- Holds the standing plates of a 2 V lead-acid cell above the container's floor, and leaves space below them for shed active material.
- Datum: centre of the inside floor, x along the cell. All plates stand at z = 32 mm.
- The container is 187.1 x 126.1 mm inside at its floor and widens upward. A 1.5 mm radius runs round the floor's edge.
- Seven negative plates stand on feet 26 mm wide, centred at x = ±69 mm. Six positive plates have flat bars 163 mm wide. Separators and end sheets up to 186 mm wide stand beside them. Plates and separators together measure 122.6 mm across y, and an end sheet 2 mm thick stands on either side of them.
- Plates can shift 12 mm either way along x.
- Static load: at most 34 kg, or 334 N, for 15 years.
- Always immersed in sulfuric acid of 1.24 kg/l.
- 20,000 a year.

The plates need a few firm lines to stand on and open space everywhere else, so this is a grid of four ribs tied by three webs. It is injection moulded in PP, which withstands the acid. PP would float, but the plates hold it down.

The outer ribs stand at x = ±69 mm, under the negative feet. Two more at ±23 mm cut the span under the positive bars to 46 mm. If one outer rib took half the load, its top would average 167 N / (3.7 x 125 mm) = 0.36 MPa.

The webs keep the ribs upright. They are only 14 mm high, so shed material lying on them starts 18 mm below the plates and doesn't bridge them.

At their longest, ribs and webs end 0.3 mm from the walls, which keeps the ribs under the feet. Their lowest 1.5 mm is cut back at the ends to clear the floor's radius. The mould parts at that step, with 0.5° of draft both ways.

CAD program (build123d, mm):

```python
"""Support. The plates stand on the ribs, and shed mass settles between them."""

from build123d import *

WALL, FLOOR_R = 4, 1.5
DRAFT = 0.5  # degrees, both ways from the mould's parting
STACK_Z = 36
RIBS, RIB_PITCH, RIB_T, RIB_L = 4, 46, 4.2, 125.5
WEBS, WEB_PITCH, WEB_T, WEB_L, WEB_H = 3, 45, 3, 186.5, 14


def pad(length, width, z, height, angle=DRAFT):
    """A rectangle at z, narrowing upward or downward."""
    with BuildPart() as block:
        with BuildSketch():
            Rectangle(length, width)
        extrude(amount=abs(height), taper=angle)
    return Location((0, 0, z), (0 if height > 0 else 180, 0, 0)) * block.part


def prism(thick, length, height):
    """A wall of the support; its foot clears the fillet of the container's floor."""
    return pad(thick, length, FLOOR_R, height - FLOOR_R) + pad(thick, length - 2 * FLOOR_R, FLOOR_R, -FLOOR_R)


rib, web = prism(RIB_T, RIB_L, STACK_Z - WALL), prism(WEB_T, WEB_L, WEB_H)
with BuildPart() as support:
    with GridLocations(RIB_PITCH, 0, RIBS, 1):
        add(rib)
    with GridLocations(0, WEB_PITCH, 1, WEBS):
        add(web, rotation=(0, 0, 90))

result = support.part
```
